Insulate the sides and floor of a chiller's tank, which holds liquid at −15 °C in a 30 °C room; 100 W of cooling is all there is. Datum: middle of the tank's rim, z up.

- Tank outside: 148 x 282 mm, corners 36, narrowing 1° a side; floor 119 mm down, falling 1° towards −y, its edge rounded 13 mm into the walls. Its 186 x 320 mm rim is 1 mm thick, with nuts and screw ends below it to z −8.
- Steel deck at z −138.5, with side walls 187 mm apart.
- Hexagon posts, 10 mm across flats, at (±73, ±140).
- Pipes through the floor: 8 mm at (0, −118), 9.5 mm at (±30, −48).
- Overflow pipe leaves towards +y at z −42, 24 mm thick with its sleeve; it is already welded in when the insulation goes on from below.
- An upper cover's skirt, 186 x 320 mm inside, comes down to z −30.
- 2,500 a year.

Rigid polyurethane foam, moulded in one piece, follows the drawn tank's walls and floor with 1 mm of play. The outline follows the rim, 186 x 320 mm, which gives walls of 18 mm. With foam of 0.025 W/mK the loss is about 0.14 m² x 45 K x 0.025 / 0.018 = 9 W, which 100 W of cooling can bear.

Inside and outside both taper 1°, so the piece leaves its mould and slides up over the tank. Without play, a tank only 0.1 mm too big a side would stop the foam 0.1 / tan 1° = 6 mm short, and then stand that much too high over the deck. So the inside is 1 mm bigger than the tank on walls and floor, 150 x 284 mm and down to z −120, and a foaming glue fills the gap. The piece stands on the deck and stops 8 mm under the rim, which leaves the nuts free. The skirt above laps it by 21 mm.

Post holes widen from 13 mm at the top to 15.6 mm at the foot, to find the posts easily. The pipe holes are 13 mm and more. For the overflow a slot runs down from the top edge. Its sides lean 3°, so the mould's halves can shut there without rubbing.

The part in CadQuery (millimetres):

```python
"""Jacket."""

from math import radians, tan
import cadquery as cq

DRAFT = 1
SHUT_OFF = 3
SKIN = 1
PLAY = 1  # between tank and foam, filled with foaming glue
T = 1.5
DECK_Z = 272
COIL = (9.52, 0.9)
RISER = (12, 1)
DRAIN = (8, 1)
TANK_W, TANK_L, TANK_R, TANK_DEEP, TANK_FALL = 146, 280, 35, 118, 1  # inside; the floor falls to the drain
TANK_Y, RIM_Z, FLANGE, FLANGE_R = 232, 412, (186, 320), 30  # the foam jacket has the flange's outline
POSTS = [(x, y) for x in (-73, 73) for y in (-140, 140)]
POST_L = RIM_Z - SKIN - DECK_Z - T
TAIL_X = 30
TAIL_Y = 184
STUB_Y = 114
OVERFLOW_Z = 370
SIDES = (-1, 1)


def rounded(width, length, radius):
    """A rectangle with round corners."""
    return cq.Sketch().rect(width, length).vertices().fillet(radius)


def tub(grow):
    """The tank's inside, grown by a wall."""
    below = (
        cq.Workplane("XY")
        .transformed(offset=(0, 0, -TANK_DEEP - grow), rotate=(TANK_FALL, 0, 0))
        .rect(2 * TANK_W, 2 * TANK_L)
        .extrude(-TANK_DEEP)
    )
    return (
        cq.Workplane("XY")
        .placeSketch(rounded(TANK_W + 2 * grow, TANK_L + 2 * grow, TANK_R + grow))
        .extrude(-TANK_DEEP - 10, taper=DRAFT)
        .cut(below)
        .faces("<Z")
        .edges()
        .fillet(12 + grow)
    )


FLOOR_HOLES = [(0, STUB_Y - TANK_Y), *[(s * TAIL_X, TAIL_Y - TANK_Y) for s in SIDES]]


def jacket_slot():
    """Room for the overflow in its sleeve."""
    r, low = RISER[0] / 2 + 6, OVERFLOW_Z - RIM_Z
    mouth = r + (r - low) * tan(radians(SHUT_OFF))
    return (
        cq.Workplane("XZ", origin=(0, TANK_L / 2 - 5, 0))
        .polyline([(-r, low - r), (r, low - r), (mouth, 0), (-mouth, 0)])
        .close()
        .extrude(-60)
        .edges("|Y")
        .edges("<Z")
        .fillet(r - 1)
    )


def cones(points, bottom, top, height):
    """Tapered cutters that stand on the jacket's underside."""
    cone = cq.Solid.makeCone(bottom, top, height)
    return (
        cq.Workplane("XY", origin=(0, 0, -POST_L - SKIN))
        .pushPoints(points)
        .eachpoint(lambda loc: cone.moved(loc), True)
    )


jacket = (
    cq.Workplane("XY", origin=(0, 0, -SKIN - 8))  # leaves room for the rim's nuts, inside the cap's skirt
    .placeSketch(rounded(*FLANGE, FLANGE_R))
    .extrude(8 - POST_L, taper=DRAFT)
    .faces("<Z")
    .edges()
    .fillet(2)
    .cut(tub(SKIN + PLAY))
    .cut(jacket_slot())
    .cut(cones(FLOOR_HOLES, 6.5, 7, 40))
    .cut(cones(POSTS, 7.8, 6.4, POST_L))
)

result = jacket
```
